The operator works a circuit breaker through this housing, which passes through the cell's door. Heights are from the handle's axis, depths forward from the breaker's front edge.

- Door opening: 130 x 340 mm, its centre at -47 mm. A trim frame with a 103 x 315 mm opening slips over the housing.
- Trim clips: 26 mm wide, each with an M5 screw, on flats 157 mm above and below that centre, at depth 32 mm.
- Handle bush: 22 mm outside, 13 mm long behind its flange, which seats at depth 76 mm. Load up to 920 N.
- Position drum: radius 27.5 mm, 50 mm wide, on a 6 mm cross spindle at +41 mm, depth 42 mm. It shows through a 41 x 26 mm window at +44 mm.
- Support: two pillars with 8 mm long M6 studs, at -59 and -159 mm, ending at depth 59 mm. Their 30 x 4 mm bar runs on past both ends of the housing.
- 600 a year.

A deep shell with bosses inside and a visible face suits casting. A356 in a permanent mould gives 4 mm walls and a surface fit for paint, and 600 a year can carry that mould.

The box is 99 mm wide, so the trim frame clears it by at least 2 mm on each side. It is 62 mm deep with 1.2° of draft. Only a pad 72 mm wide stands out to 76 mm, where the handle's bush and the drum need the depth.

Behind the bush a boss thickens the wall to 14 mm, enough for its 13 mm. Two more bosses take the pillars' studs in blind threads, so no screw shows in front.

Drafted end walls would tilt the trim's clips. Each end therefore has a raised pad, machined flat at 157 mm, which also gives the M5 thread about 6 mm of metal. The ends are cut back 19 mm at the rear, and the support bar passes there. The window's edge is bevelled outward by 3 mm.

The part in build123d (millimetres):

```python
"""Escutcheon. Its front faces -y. FACE_Z, PAD_Z, WINDOW_Z, HANDLE_Z, PILLARS and FLAG give heights from the breaker's underside, 324 below the handle's axis."""

import math
from build123d import *

CUT = Mode.SUBTRACT
REAR = (0, 1, 0)
BOTH = (-1, 1)


def rel(point, origin):
    return point[0] - origin[0], point[1] - origin[1]


COARSE, TAP_DRILL = {3: 0.5, 4: 0.7, 5: 0.8, 6: 1, 8: 1.25, 10: 1.5}, {4: 3.3, 5: 4.2, 6: 5, 8: 6.8, 10: 8.5}
LEVER_T = 10
FACE_Z, ESCUTCHEON, ESCUTCHEON_D, WALL = 277, (99, 311), 62, 4
PAD, PAD_Z, PAD_D, WINDOW, WINDOW_Z, WINDOW_BEVEL = (72, 260), 263, 76, (41, 26), 368, 3
FACE_SEAT = 157
CLIP_SEAT = 44
FACE_SCREW_Y = -32
SPINE_T = 4
ESCUTCHEON_STEP = (135, 19)
PILLARS, PILLAR_L, PILLAR_STUD = (165, 265), 55, 8
HANDLE_Z = 324
HANDLE_SEAT_D = 22
FLAG = (-42, 365)
FLAG_R = 27.5
FLAG_LINK_X = 38.5
ROD_T = 4
LINK_GAP = 0.5
BESIDE = (LEVER_T + ROD_T) / 2 + LINK_GAP
FLAG_CRANK_X = FLAG_LINK_X - BESIDE - LEVER_T / 2


def outline(corners, mode=Mode.ADD):
    """A closed outline through corners (u, v) or (u, v, radius)."""
    turns = []
    for before, corner, after in zip([corners[-1], *corners], corners, [*corners[1:], corners[0]]):
        p, radius = Vector(corner[:2]), corner[2] if len(corner) > 2 else 0
        if radius:
            a, b = (Vector(before[:2]) - p).normalized(), (Vector(after[:2]) - p).normalized()
            half = math.acos(a.dot(b)) / 2
            turns.append((p + a * radius / math.tan(half), p + (a + b).normalized() * (radius / math.sin(half) - radius), p + b * radius / math.tan(half)))
        else:
            turns.append((p,))
    closed(turns, mode)


def closed(turns, mode):
    edges = []
    for turn, following in zip(turns, [*turns[1:], turns[0]]):
        if len(turn) == 3:
            edges.append(Edge.make_three_point_arc(*turn))
        if (turn[-1] - following[0]).length > 1e-6:
            edges.append(Edge.make_line(turn[-1], following[0]))
    face = Face(Wire(edges))
    add(face if face.normal_at().Z > 0 else -face, mode=mode)


def patch(u0, u1, v0, v1, radius=0, mode=Mode.ADD):
    outline([(u0, v0, radius), (u1, v0, radius), (u1, v1, radius), (u0, v1, radius)], mode)


def block(x0, x1, y0, y1, z0, z1, mode=Mode.ADD):
    with Locations(((x0 + x1) / 2, (y0 + y1) / 2, (z0 + z1) / 2)):
        Box(abs(x1 - x0), abs(y1 - y0), abs(z1 - z0), mode=mode)


def boss(axis, places, d, start, end, mode=Mode.ADD):
    """Cylinders along axis, from start to end, at places in the other two coordinates."""
    mid = (start + end) / 2
    with Locations(*[{"x": (mid, u, v), "y": (u, mid, v), "z": (u, v, mid)}[axis] for u, v in places]):
        Cylinder(d / 2, abs(end - start), rotation={"x": (0, 90, 0), "y": (90, 0, 0), "z": (0, 0, 0)}[axis], mode=mode)


def drill(axis, places, d, start=-800, end=800):
    boss(axis, places, d, start, end, CUT)


def blind(axis, places, d, mouth, end):
    """Holes that end in the drill's point."""
    way = Vector([(name == axis) * math.copysign(1, end - mouth) for name in "xyz"])
    drill(axis, places, d, mouth, end)
    with Locations(*[Plane({"x": (end, u, v), "y": (u, end, v), "z": (u, v, end)}[axis], z_dir=way) for u, v in places]):
        Cone(d / 2, 0, 0.3 * d, align=(Align.CENTER, Align.CENTER, Align.MIN), mode=CUT)


def tapped(axis, places, d, mouth, end):
    """Blind threads from mouth to end; the tap drill goes three pitches further."""
    drill(axis, places, d, mouth, end)
    blind(axis, places, TAP_DRILL[d], end, end + math.copysign(3 * COARSE[d], end - mouth))


def facing(z, way):
    """The sketch plane at the level z that faces upward (1) or downward (-1)."""
    return Plane((0, 0, z), x_dir=(way, 0, 0), z_dir=(0, 0, way))


def turned(profile):
    """A piece turned about z from its half section (r, z)."""
    with BuildPart() as piece:
        with BuildSketch(Plane.XZ):
            outline(profile)
        revolve(axis=Axis.Z)
    return piece.part


def drafted(size, radius, z, back, front, draft, edge):
    """A rounded, drafted block that stands out toward -y, its front edge rounded."""
    with BuildPart() as body:
        with BuildSketch(Plane.XZ.offset(back)):
            with Locations((0, z)):
                RectangleRounded(*size, radius)
        extrude(amount=front - back, taper=draft)
        fillet(body.edges().group_by(Axis.Y)[0], edge)
    return body.part


def less(size, margin):
    return size[0] - 2 * margin, size[1] - 2 * margin


def escutcheon_hollow(stock=0):
    height = PAD_D - WALL - PILLAR_L - SPINE_T + stock
    with BuildPart() as hollow:
        add(drafted(less(ESCUTCHEON, WALL), 5, 0, 0, ESCUTCHEON_D - WALL, 1.2, 2))
        add(drafted(less(PAD, WALL), 5, PAD_Z - FACE_Z, ESCUTCHEON_D - WALL, PAD_D - WALL, 5, 2))
        boss("x", [rel(FLAG, (0, FACE_Z))], 2 * FLAG_R + 2, -FLAG_CRANK_X - 1.5, FLAG_CRANK_X + 1.5)  # room for the position drum
        with Locations(Plane((0, WALL - PAD_D, HANDLE_Z - FACE_Z), z_dir=REAR)):  # boss for the handle's bush
            add(turned([(0, -1), (20, -1), (20, 0), (16, 0, 3), (15, 10), (0, 10)]), mode=CUT)
        with Locations(*[Plane((0, WALL - PAD_D, z - FACE_Z), z_dir=REAR) for z in PILLARS]):  # bosses for the pillars
            add(turned([(0, -1), (14, -1), (14, 0), (9, 0, 3), (8, height), (0, height)]), mode=CUT)
    return hollow.part


def escutcheon_shape():
    """Origin in the middle of its back."""
    with BuildPart() as case:
        add(drafted(ESCUTCHEON, 8, 0, 0, ESCUTCHEON_D, 1.2, 3))
        add(drafted(PAD, 9, PAD_Z - FACE_Z, ESCUTCHEON_D, PAD_D, 5, 3))
        fillet(case.faces().filter_by(Axis.Y).sort_by(Axis.Y)[1].inner_wires()[0].edges(), 2.5)
        for s in BOTH:  # seats for the trim's clips
            with BuildSketch(facing(s * (ESCUTCHEON[1] / 2 - 2), s)):
                patch(-23, 23, -CLIP_SEAT - 8, 20, 9)
            seat = extrude(amount=6, taper=48, mode=Mode.PRIVATE)
            add(seat & drafted(less(ESCUTCHEON, -3.8), 8, 0, 0, ESCUTCHEON_D, 1.2, 3))
        for depth, margin in ((PAD_D, -WINDOW_BEVEL), (PAD_D - WALL - 1, 0)):
            with BuildSketch(Plane.XZ.offset(depth)):
                with Locations((0, WINDOW_Z - FACE_Z)):
                    RectangleRounded(*less(WINDOW, margin), 1.5)
        loft(mode=CUT)
    return case.part


with BuildPart() as case:
    add(escutcheon_shape())
    add(escutcheon_hollow(), mode=CUT)
    for s in BOTH:
        block(-ESCUTCHEON[0], ESCUTCHEON[0], -ESCUTCHEON_D, 0, s * FACE_SEAT, s * (FACE_SEAT + 5), CUT)
        block(-ESCUTCHEON[0], ESCUTCHEON[0], -ESCUTCHEON_STEP[1], 0, s * ESCUTCHEON_STEP[0], s * FACE_SEAT, CUT)
    drill("y", [(0, HANDLE_Z - FACE_Z)], HANDLE_SEAT_D)
    drill("x", [rel(FLAG, (0, FACE_Z))], 6)
    tapped("y", [(0, z - FACE_Z) for z in PILLARS], 6, -SPINE_T - PILLAR_L, -SPINE_T - PILLAR_L - PILLAR_STUD - 1.5)
    drill("z", [(0, FACE_SCREW_Y)], 5)

result = case.part
```
